In a transformer that isolates a 48 V battery from a solar bus of up to 850 V, this part fills the bobbin between the secondary winding and the front flange, where both of the secondary's ends come out. Taking the bobbin's axis and the flange's inner face as datum, the bobbin's tube is 24.5 × 34.9 mm with 1.5 mm corners and a 0.4 mm root radius, the secondary is 6.6 mm high, and its sleeved ends leave through 5 mm holes in the flange, 6 mm to either side of the midline and 20.75 mm from the axis. A 0.5 mm film then covers secondary and margin alike, the primary starts on it 5.5 mm from the flange, and the path along the surfaces between the windings must be 13 mm; we build 120,000 transformers a year with one each.

Creepage sets the width. The path runs along this margin to the flange, up the film's edge and back 5.5 mm to the primary, so the margin must supply 13 − 5.5 − 0.5 = 7 mm.

It is aramid tape, wound straight on the bobbin against the flange. Tape fits the tube without play and stands the winding's heat. It is built up to 6.6 mm, level with the secondary, so that the film above crosses from one to the other without a step. That makes it 37.7 × 48.1 mm outside. The inner edges are eased by 0.4 mm for the root radius at the flange.

Two 5 mm passages run through it in line with the flange's holes. The sleeved ends are bedded in the tape. Wound to its full height over them, it would stand 5 mm proud there, so only the layers under and over them run all the way round. The 5 mm between these is filled, beside the ends and on the other three sides, with cut lengths of the same tape. The passages lie at half the margin's height, with 0.8 mm of tape under and over them.

CAD program (FreeCAD, mm):

```python
"""Lead margin. The secondary's two sleeved ends are bedded in it.

The origin is on the bobbin's axis, halfway along the margin; the flange's inner face is z = 3.5.
"""

import FreeCAD as App
import Part
from FreeCAD import Vector

E70_DEEP = 32
E70_LEG = 21.6
E70_WALL = 1.2  # of the bobbin
E70_PLAY = 0.25  # round the leg, which strays 1 % in firing
BOBBIN_R = 1.5
BOBBIN_ROOT_R = 0.4
SECONDARY_WIRE_D = 3.3
SECONDARY_BUILD = 2 * SECONDARY_WIRE_D  # two layers of triple-insulated litz
SECONDARY_MARGIN = 7
LEAD_HOLES, LEAD_HOLE_D = [(-6, 20.75), (6, 20.75)], 5


def rounded_box(size, r, length):
    x, y = size
    box = Part.makeBox(x, y, length, Vector(-x / 2, -y / 2, -length / 2))
    return box.makeFillet(r, [e for e in box.Edges if e.BoundBox.ZLength > length / 2])


def wrap(size, r, build, length):
    """A rectangular tube along z, about the origin: a winding or a layer of insulation."""
    outside = rounded_box(plus(size, 2 * build), r + build, length)
    return outside.cut(rounded_box(size, r, length))


def plus(size, more):
    return tuple(side + more for side in size)


def make_secondary_margin():
    tube = plus((E70_LEG, E70_DEEP), 2 * (E70_PLAY + E70_WALL))
    wound = wrap(tube, BOBBIN_R, SECONDARY_BUILD, SECONDARY_MARGIN)
    # the inner rims of both ends
    rims = [
        e for e in wound.Edges
        if abs(abs(e.CenterOfMass.z) - SECONDARY_MARGIN / 2) < 0.01
        and abs(e.CenterOfMass.x) < tube[0] / 2 + 0.01
        and abs(e.CenterOfMass.y) < tube[1] / 2 + 0.01
    ]
    return wound.makeFillet(BOBBIN_ROOT_R, rims)


margin = make_secondary_margin()
for x, y in LEAD_HOLES:
    margin = margin.cut(Part.makeCylinder(LEAD_HOLE_D / 2, SECONDARY_MARGIN + 2, Vector(x, y, -SECONDARY_MARGIN / 2 - 1)))

result = margin
Part.show(result)
```
